- Job: the brim of a small uniform hat, worn by a robot that nods.
- Datum: the centre of the ball-shaped head, radius 61, on the hat's axis.
- It is sewn to the foot of a conical crown, whose outer radius is 36 at 50 up and shrinks by 0.29 per mm of height.
- A coloured band starts 59 up on the crown and must stay in full view from the side.
- The brim must not rub on the head.
- Overall diameter: 100 at most.
- Number: 50 a year.
- It should hold its form without wire.

A flat ring of thin felt would droop, and with no wire allowed the form itself has to stiffen it. I turn the brim up into a cone at 45°: to sag, the whole ring would have to stretch.

It starts 50.5 up with an inner radius of 35.3, about half a millimetre tighter than the crown there, so it grips while it is sewn on. At that radius the ball's surface lies at 49.7, just below. From there the brim only rises, away from the head.

It ends at 58.5, half a millimetre under the band, which so stays visible from the side. That makes it 8 mm high and 91 across. The material is 1.5 mm felt, steamed and stretched over a cone, then trimmed at both edges.

CAD program (build123d, mm):

```python
"""Hat brim."""

import math
from build123d import *

FELT = 1.5
BRIM = [(36, 50.5), (44, 58.5)]


def profile(*points, plane=Plane.XZ):
    """A polygon; a third number at a point chamfers that corner."""
    with BuildSketch(plane) as sketch:
        Polygon(*[p[:2] for p in points], align=None)
        for x, y, size in (p for p in points if len(p) > 2):
            chamfer(sketch.vertices().sort_by_distance((x, y, 0))[0], size)
    return sketch.sketch


(r0, z0), (r1, z1) = BRIM
across = FELT * math.hypot(r1 - r0, z1 - z0) / (z1 - z0)
with BuildPart() as piece:
    revolve(profile((r0 - 0.7, z0), (r0 - 0.7 + across, z0), (r1 - 0.7 + across, z1), (r1 - 0.7, z1)), Axis.Z)

result = piece.part
```
